- All twelve keys of a toy's handset, for small fingers; 100,000 a year.
- Datum: handset's seam plane, middle line and lower end (z = 0).
- Circuit board: its face lies 1.85 in front of the seam. Under each key are bare contact pads, to be bridged by a conducting pill, 4 across and 0.5 thick.
- Front shell: skin about 10 in front of the seam. Openings: four quarters of a ring, 21.5 to 35.5 across, and two half discs, 17.1 across, all centred at z = 76; two ovals, 15.7 by 6.9, at z = 41 and 51; four odd-shaped ones round (±12, 31) and (±7.5, 17.5).
- Shell's props end 3.35 in front of the seam. Its pegs, 2.4 across, stand at (0, 30) and (10, 96).
- A 3 mm lamp with a 3.8 flange at (−10, 96).
- Sticky hands and crumbs.

Twelve loose keys with springs would let crumbs in and take long to fit. One silicone mat is keys, springs and seal together.

The sheet is 1.5 mm thick and fills the space between board and props, so it is held without fastening. Two 2.5 mm holes on the shell's pegs place it, and a 4.4 mm hole clears the lamp.

Under each key the sheet is hollowed 1 mm deep, to 1 mm beyond the key's edge. This leaves a web 0.5 mm thick and 1 mm wide that lets the key move. The pill fills half of that depth, so the press is 0.5 mm. The web then stretches about 12%, which silicone stands for years.

The board shuts the hollows, and a press takes over two fifths of the air's room in one, so on their own keys would go down hard and stick. Channels 2 mm wide and 0.3 mm deep in the sheet's back join all twelve, so that a press takes only about a twentieth of the room. They stop short of the sheet's edge to keep crumbs out. Also, the hollows of the upper and lower odd-shaped keys would leave a wall of only 0.16 mm between them at (±9.4, 24.5), too thin to mould. A gap 2 mm wide and 1 mm deep replaces it there, and serves as a channel too. The two keys' webs run together in it, and the wall beside it is at least 0.5 mm thick.

Keys end 11.8 mm in front of the seam, nearly 2 mm proud of the skin, with 0.25 mm of room in their openings and rounded tops. The mat is pressed in a shut mould over the pills, which bond to it there.

CAD program (CadQuery, mm):

```python
"""Key mat. Each key hangs in a thin web over its pads."""

import math
import cadquery as cq


def both(*half):
    """A symmetric outline from its right half."""
    return list(half) + [(-x, z) for x, z in reversed(half)]


def level(y):
    """A workplane across the Y axis; it extrudes towards the key tops."""
    return cq.Workplane("XZ", origin=(0, y, 0))


RING_Z, RING_D, HALF_KEY_D, KEY_GAP, OVAL_Z, OVAL = 76, (22, 35), 16.6, 2, (41, 51), (7.6, 3.2)
LOW_KEYS = [[(11.5, 38.5, 1), (7.5, 35.5, 1), (9, 25.5, 1), (16, 25.5, 1), (15.3, 33, 6)], [(9, 23.8, 1), (2.2, 18.5, 1), (3.5, 11, 1), (10, 13.5, 6), (14, 18.5, 1)]]
KEY_TOP, MAT_T, KEY_TRAVEL, KEY_BOARD_Y = -11.8, 1.5, 0.5, -1.85
MAT = both((12, 8), (19.6, 14), (19.6, 90.5), (12, 100.5))
WEB_W = 1
PILL_T = 0.5
KEY_PEGS = [(0, 30), (10, 96)]
INDICATOR = (-10, 96)
KEY_PEG_HOLE = 2.5
CHANNEL_W, CHANNEL_DEPTH = 2, 0.3
CHANNELS = [((4, 41), (4, 81)), ((-12, 71), (12, 71)), ((-12, 81), (12, 81)), ((3, 38.5), (12, 31)), ((-3, 38.5), (-12, 31))]  # from hollow to hollow, clear of pegs and lamp
GAPS = [((x, 23), (x, 26)) for x in (-9.4, 9.4)]  # where the wall between two hollows would be too thin


def low_key(key, a, b, grow):
    """A key with rounded corners, given as (x, z, r)."""
    profile = level(a).polyline([(x, z) for x, z, r in key]).close()
    if grow:
        profile = profile.offset2D(grow, "intersection")
    body = profile.extrude(a - b)
    for x, z, r in key:
        corner = cq.selectors.NearestToPointSelector((x, (a + b) / 2, z))
        body = body.edges("|Y").edges(corner).fillet(r + grow)
    return body


def keys(a, b, grow=0):
    """The twelve keys, between two levels."""
    centre, gap, depth = (0, RING_Z), KEY_GAP - grow, a - b
    across = level(a).center(*centre).rect(60, 2 * gap).extrude(depth)
    upright = level(a).center(*centre).rect(2 * gap, 60).extrude(depth)
    quarters = (
        level(a).center(*centre)
        .circle(RING_D[1] / 2 + grow)
        .circle(RING_D[0] / 2 - grow)
        .extrude(depth)
        .cut(across)
        .cut(upright)
    )
    halves = level(a).center(*centre).circle(HALF_KEY_D / 2 + grow).extrude(depth).cut(across)
    ovals = level(a).pushPoints([(0, z) for z in OVAL_Z]).ellipse(OVAL[0] + grow, OVAL[1] + grow).extrude(depth)
    result = quarters.union(halves).union(ovals)
    for key in LOW_KEYS:
        low = low_key(key, a, b, grow)
        result = result.union(low).union(low.mirror("YZ"))
    return result


def channel(a, b, depth):
    """A straight channel for air in the sheet's back."""
    s = CHANNEL_W / 2 / math.dist(a, b)
    u, v = (a[1] - b[1]) * s, (b[0] - a[0]) * s
    points = [(a[0] + u, a[1] + v), (b[0] + u, b[1] + v), (b[0] - u, b[1] - v), (a[0] - u, a[1] - v)]
    return level(KEY_BOARD_Y).polyline(points).close().extrude(depth)


mat = level(KEY_BOARD_Y).polyline(MAT).close().extrude(MAT_T).edges("|Y").fillet(2)
mat = mat.union(keys(KEY_BOARD_Y - MAT_T, KEY_TOP))
mat = mat.faces("<Y").edges().fillet(0.6)
mat = mat.cut(keys(KEY_BOARD_Y, KEY_BOARD_Y - KEY_TRAVEL - PILL_T, WEB_W))
for ends in CHANNELS:
    mat = mat.cut(channel(*ends, CHANNEL_DEPTH))
for ends in GAPS:
    mat = mat.cut(channel(*ends, KEY_TRAVEL + PILL_T))
mat = mat.cut(level(0).pushPoints(KEY_PEGS).circle(KEY_PEG_HOLE / 2).extrude(4))
mat = mat.cut(level(0).pushPoints([INDICATOR]).circle(4.4 / 2).extrude(4))

result = mat
```
